This piece joins a drone's folding arm to its hub bracket. Datum: pivot axis, X outward, Z up.

The bracket's fork is 22 wide, with its back wall at x = -5 (-6.5 above z = 20.5) and its roof at z = 30. A boss 8.6 wide hangs in its middle down to z = 25, with its front at x = 3.8. The cheeks, 5 thick, end at x = 5. A 5 mm pin crosses the fork; its head bears at y = 10.4 on a friction washer, and a second washer rubs on the far cheek. Washers are 7.5 across and 1 thick.

A sprung 3 mm cross bar at z = 23 latches the arm and drops 3 to free it. It must relatch unaided. The arm folds 77° down, to a stop on the back wall.

The 25 mm carbon tube starts at x = 7, axis at z = 16. Its rotor, at x = 432, lifts 50 N. Leads need a 12 mm hole at z = 13. We need 900 a year, for outdoor use.

Thrust gives 50 x 0.432 = 21.6 N m at the pivot. I put that into a shoulder at x = 5, which bears on the cheeks, so the latch carries none of it. The piece is milled from 7075-T6 and anodised.

The tongue is 20.8 wide. One washer seat is 1 deep, so that washer lies flush under the pin's head. The other is 0.4 deep, so its washer stands 0.6 proud. Together they measure 21.4 and enter the fork with 0.6 of play.

Two hooks pass either side of the boss. Their teeth end at z = 22; the lowered bar's top is at 21.5, so it clears. Ramps push the bar down as the arm closes. A heel, cut at the fold angle, meets the back wall flat.

The tube sits 32 deep in a 25.1 bore, gripped by a screw across a slit that is sawn last. A 3.1 cross hole takes a bolt against twist.

CAD program (FreeCAD, mm):

```python
"""Arm socket. Clamps the arm tube and turns on the pivot. Two ramped hooks catch the latch bar; the heel stops the fold."""

import math
import FreeCAD as App
import Part
from FreeCAD import Vector

M3 = 3
M3_CLEAR = 3.4
M3_HEAD = 6
LEAD_IN = 0.5
SLIT = 1
SLIT_SAW = 40
PIN_HOLE = 3.1
PIVOT_DROP = 16
PIVOT_D = 5
FOLD_ANGLE, HEEL_X = 77, (1.5, 4)  # HEEL_X: where the heel's flat starts and ends
NOSE = 5
FORK_HALF, TONGUE_HALF, TONGUE_R, HOOK_INSIDE, HOOK_TOP, HOOK_NOSE = 11, 10.4, 4.7, 6.5, 29.5, -6  # the tongue with its washers enters with 0.6 of play
FRICTION_T = 1
FRICTION_SEAT_D = 7.7
FRICTION_SEATS = {1: TONGUE_HALF - FRICTION_T, -1: FORK_HALF - FRICTION_T}  # one washer lies flush under the pin's head, the other stands proud against the far cheek
HOOK_RAMP = 1.6
HOOK_EDGE = 2.5
BAR_D = 3
BAR_Z = 23
BAR_PLAY = 0.2
HOOK_BITE = 1
LEAD_HOLE_D = 12
LEAD_HOLE_Z = 13
TUBE_D = 25
TUBE_START = 7
COLLAR_D = 28
TUBE_PLAY = 0.1
SOCKET_END, CROSS_X, CROSS_SEAT_D, SPOT_FACE = 39, 23, 8, 0.4
KEEL_HALF, KEEL_BLEND, CLAMP_SEAT = 5.5, 5.5, 4
SOCKET_CLAMP, SOCKET_SAW = (35, -1), (33, -12)
WEST = (-1, 0, 0)
NORTH = (0, 1, 0)
SOUTH = (0, -1, 0)
SIDES = (1, -1)


def drilled(at, way, d, depth):
    return Part.makeCylinder(d / 2, depth, Vector(*at), Vector(*way))


def sunk(at, way, d, depth=LEAD_IN):
    """A 45 degree lead-in or countersink at the mouth of a hole of diameter d."""
    return Part.makeCone(d / 2 + depth, d / 2, depth, Vector(*at), Vector(*way))


def near(shape, x, z):
    """The edge along Y at (x, z)."""
    return [e for e in shape.Edges if all(math.hypot(v.X - x, v.Z - z) < 1e-5 for v in e.Vertexes)]


def keeled(x, z, d, reach):
    """The section of a slit clamp: a circle with a keel toward -Z."""
    def at(across, up):
        return Vector(x, across, z + up)

    r = d / 2
    # centre of the blend between keel and circle
    cy = KEEL_HALF + KEEL_BLEND
    cz = -math.sqrt((r + KEEL_BLEND) ** 2 - cy ** 2)
    half = math.atan2(-cz, cy) / 2
    my, mz = cy - KEEL_BLEND * math.cos(half), cz + KEEL_BLEND * math.sin(half)
    ty, tz = cy * r / (r + KEEL_BLEND), cz * r / (r + KEEL_BLEND)
    keel = Part.makePolygon([at(-KEEL_HALF, cz), at(-KEEL_HALF, -reach), at(KEEL_HALF, -reach), at(KEEL_HALF, cz)])
    arcs = [
        Part.Arc(at(KEEL_HALF, cz), at(my, mz), at(ty, tz)),
        Part.Arc(at(ty, tz), at(0, r), at(-ty, tz)),
        Part.Arc(at(-ty, tz), at(-my, mz), at(-KEEL_HALF, cz)),
    ]
    return Part.Face(Part.Wire(keel.Edges + [a.toShape() for a in arcs]))


def clamp_hole(x, z, far):
    """Spot face, clearance hole and thread of a screw that crosses a slit in the plane Y = 0."""
    return [
        drilled((x, -CLAMP_SEAT, z), SOUTH, M3_HEAD, far),
        drilled((x, -CLAMP_SEAT, z), NORTH, M3_CLEAR, CLAMP_SEAT),
        drilled((x, 0, z), NORTH, M3, far),
    ]


notch, tooth = (BAR_D + BAR_PLAY) / 2, BAR_Z - HOOK_BITE
lug, fold = SOCKET_CLAMP[0] - 4, math.radians(FOLD_ANGLE)
heel = [(x, -(NOSE + x * math.cos(fold)) / math.sin(fold)) for x in HEEL_X]

socket = keeled(NOSE, PIVOT_DROP, COLLAR_D, PIVOT_DROP + NOSE).extrude(Vector(SOCKET_END - NOSE, 0, 0))

points = [(NOSE, -NOSE), (lug, 2.4), (lug, -2 * NOSE), (NOSE, -2 * NOSE), (NOSE, -NOSE)]
relief = Part.Face(Part.makePolygon([Vector(x, -COLLAR_D, z) for x, z in points])).extrude(Vector(0, 2 * COLLAR_D, 0))
relief = relief.makeFillet(3.2, near(relief, lug, 2.4))
socket = socket.cut(relief)

points = [(notch, BAR_Z), (notch, 8), (-3, 3.6), (-HEEL_X[0], 0.3 - TONGUE_R), *heel, (NOSE, -NOSE), (NOSE, HOOK_TOP), (HOOK_NOSE + HOOK_EDGE, HOOK_TOP), (HOOK_NOSE, HOOK_TOP - HOOK_EDGE),
          (HOOK_NOSE, tooth + HOOK_RAMP), (-notch - 0.4, tooth), (-notch, tooth), (-notch, BAR_Z)]
points = [Vector(x, -TONGUE_HALF, z) for x, z in points]
bar_seat = Part.Arc(points[-1], Vector(0, -TONGUE_HALF, BAR_Z + notch), points[0]).toShape()
tongue = Part.Face(Part.Wire(Part.makePolygon(points).Edges + [bar_seat])).extrude(Vector(0, 2 * TONGUE_HALF, 0))
tongue = tongue.makeFillet(4.5, near(tongue, notch, 8))
tongue = tongue.fuse(drilled((0, -TONGUE_HALF, 0), NORTH, 2 * TONGUE_R, 2 * TONGUE_HALF))
tongue = tongue.cut(drilled((0, -TONGUE_HALF, 0), NORTH, PIVOT_D, 2 * TONGUE_HALF)).removeSplitter()
socket = socket.fuse(tongue).removeSplitter()

# gap between the hooks, for the bracket's boss and the leads
points = [(-HOOK_INSIDE, LEAD_HOLE_Z), (-HOOK_INSIDE, LEAD_HOLE_Z + HOOK_TOP), (HOOK_INSIDE, LEAD_HOLE_Z + HOOK_TOP), (HOOK_INSIDE, LEAD_HOLE_Z)]
points = [Vector(NOSE - 1, y, z) for y, z in points]
round_end = Part.Arc(points[-1], Vector(NOSE - 1, 0, LEAD_HOLE_Z - HOOK_INSIDE), points[0]).toShape()
gap = Part.Face(Part.Wire(Part.makePolygon(points).Edges + [round_end])).extrude(Vector(-3 * NOSE, 0, 0))
socket = socket.cut(gap)

# the hooks' outer edges clear the fork's corners
rounded = Part.makeBox(3 * NOSE, 2 * TONGUE_HALF, HOOK_TOP, Vector(-2 * NOSE, -TONGUE_HALF, 0))
rounded = rounded.makeFillet(HOOK_EDGE, [e for e in rounded.Edges
                                         if abs(e.CenterOfMass.z - HOOK_TOP) < 1e-5 and abs(abs(e.CenterOfMass.y) - TONGUE_HALF) < 1e-5])
corners = Part.makeBox(3 * NOSE, COLLAR_D, 2 * HOOK_EDGE, Vector(-2 * NOSE, -COLLAR_D / 2, HOOK_TOP - HOOK_EDGE)).cut(rounded)
socket = socket.cut(corners)

holes = [
    drilled((SOCKET_END, 0, PIVOT_DROP), WEST, TUBE_D + TUBE_PLAY, SOCKET_END - TUBE_START),
    sunk((SOCKET_END, 0, PIVOT_DROP), WEST, TUBE_D + TUBE_PLAY),
    drilled((TUBE_START, 0, LEAD_HOLE_Z), WEST, LEAD_HOLE_D, TUBE_START - NOSE + 1),
    drilled((CROSS_X, -COLLAR_D, PIVOT_DROP), NORTH, PIN_HOLE, 2 * COLLAR_D),
]
for s in SIDES:
    holes.append(drilled((CROSS_X, s * (COLLAR_D / 2 - SPOT_FACE), PIVOT_DROP), (0, s, 0), CROSS_SEAT_D, 1))
    holes.append(drilled((0, s * FRICTION_SEATS[s], 0), (0, s, 0), FRICTION_SEAT_D, FRICTION_T))
holes += clamp_hole(*SOCKET_CLAMP, COLLAR_D / 2)
holes.append(drilled((SOCKET_SAW[0], -SLIT / 2, SOCKET_SAW[1]), NORTH, SLIT_SAW, SLIT))
for hole in holes:
    socket = socket.cut(hole)

result = socket.removeSplitter()
Part.show(result)
```
